A scrubbing roller is driven at one end. At the other it runs on a short shaft, which stays in a removable door while the roller slides off. Design this shaft.

- Datum: the inboard face of its ball bearing, a sealed 6004 (20 × 42 × 12), whose inner ring turns with the shaft.
- Outboard, the housing ends at 15 mm.
- Inboard, the roller's core begins at 11 mm. Its bore is 28.3 mm and ends at 41 mm.
- The core has a cross slot, 6.4 mm wide, 42 mm long and open toward the bearing, from 11 to 32 mm. A 6 × 40 pin in the shaft makes both turn together.
- Load: 215 N across the shaft, at 750 rpm.
- Dirty water and detergent.
- 400 a year.

Everything here is round and wet, so the hub is turned from stainless steel 304 bar.

The journal is 20.01 mm, a light press in the bearing's inner ring, so the ring can't creep as it turns. It ends 14 mm outboard, inside the housing. Next to the bearing is a shoulder of 25 mm, 3 mm long. It touches only the inner ring and stays off the seal.

The nose is 28 mm in diameter, which gives 0.3 mm of play in the core so that the roller slides off by hand. It ends at 40 mm, 1 mm short of the bore's floor, so the roller is never squeezed endways.

The pin's 6 mm hole is reamed through at 26 mm, inside the slot. Stress is low: 215 N acting about 25 mm from the journal gives 7 MPa. The bearing and core set the diameters. Chamfers of 1 mm at both ends ease assembly.

The model, in OpenSCAD:

```openscad
// Idler hub, about the z axis, which points outboard. The bearing's inboard face, the brief's datum, is at z = -1.

$fn = 96;

PLATE = 5;
DECK_X = 397;
HUB_PLAY = 1;
ROLLER_BEARING = [20, 42, 12];  // bearings 6004
HUB_D = 28;
HUB_END = 365;
DRIVE_PIN_X = 380;
SHAFT_PRESS = 0.01;

END_X = DECK_X + PLATE;
face_x = END_X + PLATE;
tail = ROLLER_BEARING[2] + 1;

d = ROLLER_BEARING[0] + SHAFT_PRESS;
nose = HUB_END + HUB_PLAY - face_x;
rim = 1;  // chamfer at both ends
eps = 0.1;

difference() {
    rotate_extrude()
        polygon([
            [0, nose],
            [HUB_D / 2 - rim, nose],
            [HUB_D / 2, nose + rim],
            [HUB_D / 2, -4],
            [25 / 2, -4],
            [25 / 2, -1],
            [d / 2, -1],
            [d / 2, tail - rim],
            [d / 2 - rim, tail],
            [0, tail]
        ]);

    // drive pin hole, right across the hub
    translate([0, 0, DRIVE_PIN_X - face_x])
        rotate([0, 90, 0])
            cylinder(d = 6, h = HUB_D + 2 * eps, center = true);
}
```
